Design the driven gear between a robot's elbow motor and the hollow reducer that it turns.

- It meshes with a pinion of module 2, 22 teeth and 20 mm width, at a centre distance of 110 mm. The motor turns four times for each turn of this gear.
- It sits on the reducer's input: a spigot of 72 mm, 6 mm long, with a flat face behind it and six M6 threads on an 86 mm circle.
- A cable guard passes through the middle, so the spigot's bore must stay open.
- Worst torque is the motor's full 28 N m, or 112 N m here. Top speed is about 990 rpm, with frequent reversals.
- The gear room is 190 mm across and 30 mm deep from the flat face. It holds semi-fluid grease.
- Backlash in the mesh: 0.2 mm in all.
- 200 a year.

Ratio and centre distance fix 88 teeth of module 2: pitch diameter 176 mm, tip 180 mm, which leaves 5 mm to the wall of the gear room. The force on the teeth is 112 / 0.088 = 1270 N. With a width of 18 mm and a form factor of about 0.43, root bending is 1270 / (18 × 2 × 0.43) = 82 MPa, low for a case-hardened gear. The pinion is 2 mm wider, so small axial errors don't narrow the contact.

The wheel is a plain disc of 16MnCr5, turned, hobbed and case-hardened, because reversing contact wears soft flanks. Hardening warps the disc a little, so the 72 mm bore is ground afterwards, and a gear shop then grinds the flanks true to the bore, to DIN quality 6. The bore centres the teeth on the spigot, so both decide how evenly the gear runs.

Six plain holes of 6.6 mm take the screws, whose clamping carries the torque by friction. Each tooth is thinned by 0.1 mm, half of the required backlash.

CAD program (build123d, mm):

```python
"""Elbow wheel."""

import math
from functools import cache
from typing import NamedTuple
from build123d import *

LEAD_IN = 0.5
REAM_STOCK = 0.3
REAM_ROOM = 1
PITCH = {3: 0.5, 4: 0.7, 5: 0.8, 6: 1, 8: 1.25, 10: 1.5, 12: 1.75, 16: 2, 20: 2.5}
TAP_DRILL = {3: 2.5, 4: 3.3, 5: 4.2, 6: 5, 8: 6.8, 10: 8.5, 12: 10.2, 16: 14, 20: 17.5}
CLEAR = {3: 3.4, 4: 4.5, 5: 5.5, 6: 6.6, 8: 9, 10: 11, 12: 13.5, 16: 17.5}
MID = (0, 0)


class Cut(NamedTuple):
    """Round cuts made from the side `way`, from one level along that axis to another. Spots are (y, z), (x, z) or (x, y).
    drill, tap, ream: holes; gauge: reamed to its floor; pocket: milled; seat: milled to H7, with a lead-in; spigot, neck: the ring from d out to `other`.
    groove: the same ring, for an O-ring. For a pocket or seat, `other` is the diameter that is open already."""
    kind: str
    way: str
    spots: tuple
    d: float
    start: float
    end: float
    other: float = 0


def sin(degrees):
    return math.sin(math.radians(degrees))


def cos(degrees):
    return math.cos(math.radians(degrees))


def polar(radius, angle, centre=MID):
    return centre[0] + radius * cos(angle), centre[1] + radius * sin(angle)


def ring(pcd, count, first=0, centre=MID):
    return tuple(polar(pcd / 2, first + 360 * k / count, centre) for k in range(count))


MAIN_MODULE = 2
ROOT_MODULE = 1.5
BACKLASH, MOTOR_BACKLASH = 0.025, 0.05  # of each gear, in modules; the motors' pinions and their wheels, which pilots centre, have more
ELBOW_TEETH = (22, 88)
GEAR_3_W = 18
GEAR_3_BORE = 72
GEAR_3_SCREWS = ring(86, 6)
PLANES = {"X": Plane.YZ, "Y": Plane.XZ, "Z": Plane.XY}


def along(way):
    return Vector(*(float(way[-1] == axis) for axis in "XYZ")) * (-1 if way[0] == "-" else 1)


def point(way, level, spot=MID):
    return Vector({"X": (level, *spot), "Y": (spot[0], level, spot[1]), "Z": (*spot, level)}[way[-1]])


def on(way, level, spot=MID, spin=0):
    """The place of a round piece whose z axis points that way."""
    return Plane(point(way, level, spot), x_dir=(0, 1, 0) if way[-1] == "X" else (1, 0, 0), z_dir=along(way)).location * Rot(0, 0, spin)


def corners(points, closed=True):
    """For each pair of a point and its corner radius: where the line arrives, the middle of the arc, and where it leaves."""
    found = []
    for k, (here, radius) in enumerate(points):
        if not radius or not closed and k in (0, len(points) - 1):
            found.append((here, None, here))
            continue
        back, ahead = ((points[n % len(points)][0] - here).normalized() for n in (k - 1, k + 1))
        half = back.get_angle(ahead) / 2
        reach = radius * cos(half) / sin(half)
        found.append((here + back * reach, here + (back + ahead).normalized() * (radius / sin(half) - radius), here + ahead * reach))
    return found


def outline(points):
    """A sketch through (x, y) or (x, y, corner radius)."""
    found, edges = corners([(Vector(p[0], p[1]), p[2] if len(p) > 2 else 0) for p in points]), []
    for (arrive, middle, leave), (following, _, _) in zip(found, found[1:] + found[:1]):
        if middle is not None:
            edges.append(Edge.make_three_point_arc(arrive, middle, leave))
        if (following - leave).length > 1e-6:
            edges.append(Edge.make_line(leave, following))
    return upward(Face(Wire(edges)))


def upward(face):
    return face if face.normal_at().Z > 0 else -face


def disc(radius, centre=MID):
    return Face(Wire.make_circle(radius, Plane((*centre, 0))))


def prism(sketch, axis, start, end, draft=0):
    """The sketch extruded along an axis from one level to another, narrowing by the draft."""
    face, run = (PLANES[axis[-1]] * sketch).moved(Location(point(axis, start))), point(axis, end - start)
    if not draft:
        return Solid.extrude(face, run)
    face = face if face.normal_at().dot(run) > 0 else -face
    straight = Solid.extrude(face, run)
    return straight.draft([f for f in straight.faces() if abs(f.normal_at().dot(run.normalized())) < 1e-6], Plane(face.center(), z_dir=run), draft)


def turned(profile, axis="Z", spot=MID):
    """A profile of (radius, level) revolved about an axis."""
    return Solid.revolve(Plane.XZ * outline(profile), 360, Axis.Z).moved(on("+" + axis[-1], 0, spot))


def tools_of(cut):
    """What one Cut takes away."""
    inward, r = math.copysign(1, cut.end - cut.start), cut.d / 2
    if cut.kind == "tap":
        core, bottom = TAP_DRILL[cut.d] / 2, cut.end + inward * 3 * PITCH[cut.d]
        profile = [(0, cut.start), (r, cut.start), (r, cut.end), (core, cut.end), (core, bottom), (0, bottom)]
    elif cut.kind == "ream":
        core, bottom = r - REAM_STOCK / 2, cut.end + inward * REAM_ROOM
        profile = [(0, cut.start), (r, cut.start), (r, cut.end), (core, cut.end), (core, bottom), (0, bottom)]
    elif cut.kind == "seat":
        profile = [(0, cut.start), (r + LEAD_IN, cut.start), (r, cut.start + inward * LEAD_IN), (r, cut.end), (0, cut.end)]
    elif cut.kind == "spigot":
        profile = [(r - LEAD_IN, cut.start), (cut.other / 2, cut.start), (cut.other / 2, cut.end), (r, cut.end), (r, cut.start + inward * LEAD_IN)]
    elif cut.kind in ("neck", "groove"):
        profile = [(r, cut.start), (cut.other / 2, cut.start), (cut.other / 2, cut.end), (r, cut.end)]
    else:
        profile = [(0, cut.start), (r, cut.start), (r, cut.end), (0, cut.end)]
    return [turned(profile, cut.way, spot) for spot in cut.spots]


def machine(*cuts, plane=None):
    """Takes the cuts out of the part that is being built; with a plane, they are given on that slanted face."""
    if cuts:
        remove(*(tool.moved(plane.location) if plane else tool for cut in cuts for tool in tools_of(cut)))


def remove(*solids):
    add(list(solids), mode=Mode.SUBTRACT)


def backlash_of(module):
    return MOTOR_BACKLASH if module in (MAIN_MODULE, ROOT_MODULE) else BACKLASH


def flank(teeth, radius, module, backlash=BACKLASH):
    """Half the angle that an involute tooth of 20 degrees takes at this radius."""
    involute = lambda angle: math.tan(angle) - angle
    base = module * teeth / 2 * cos(20)
    return math.degrees((math.pi / 2 - backlash) / teeth + involute(math.radians(20)) - involute(math.acos(min(base / radius, 1))))


@cache
def gear_sketch(module, teeth):
    """Spur teeth, the first on +x."""
    pitch_r, backlash = module * teeth / 2, backlash_of(module)
    root, tip = pitch_r - 1.25 * module, pitch_r + module
    low = max(pitch_r * cos(20), root + 0.35 * module)
    radii, step, edges = (low, (low + tip) / 2, tip), 360 / teeth, []
    foot = min(flank(teeth, low, module, backlash) + math.degrees(0.25 * module / root), 0.46 * step)
    for middle in (step * k for k in range(teeth)):
        rise, fall = ([polar(r, middle + side * flank(teeth, r, module, backlash)) for r in radii] for side in (-1, 1))
        edges += [Edge.make_line(polar(root, middle - foot), rise[0]), Edge.make_three_point_arc(*rise), Edge.make_line(rise[2], fall[2]),
                  Edge.make_three_point_arc(*fall[::-1]), Edge.make_line(fall[0], polar(root, middle + foot)),
                  Edge.make_line(polar(root, middle + foot), polar(root, middle + step - foot))]
    return upward(Face(Wire(edges)))


def tip_r(module, teeth):
    return module * (teeth + 2) / 2


def cut_teeth(module, teeth, start, end):
    """Hobs the gaps into the blank that is being built."""
    remove(prism(disc(tip_r(module, teeth) + 2).cut(gear_sketch(module, teeth)).faces()[0], "Z", start, end))


def wheel_profile(teeth, width, bore):
    r, tip = bore / 2, tip_r(MAIN_MODULE, teeth)
    return [(r + LEAD_IN, 0), (tip, 0), (tip, width), (r + LEAD_IN, width), (r, width - LEAD_IN), (r, LEAD_IN)]


teeth = ELBOW_TEETH[1]
width = GEAR_3_W
bore = GEAR_3_BORE
screws = GEAR_3_SCREWS
size = 6

with BuildPart() as part:
    add(turned(wheel_profile(teeth, width, bore)))
    cut_teeth(MAIN_MODULE, teeth, 0, width)
    machine(Cut("drill", "+Z", screws, CLEAR[size], width, 0))

result = part.part
```
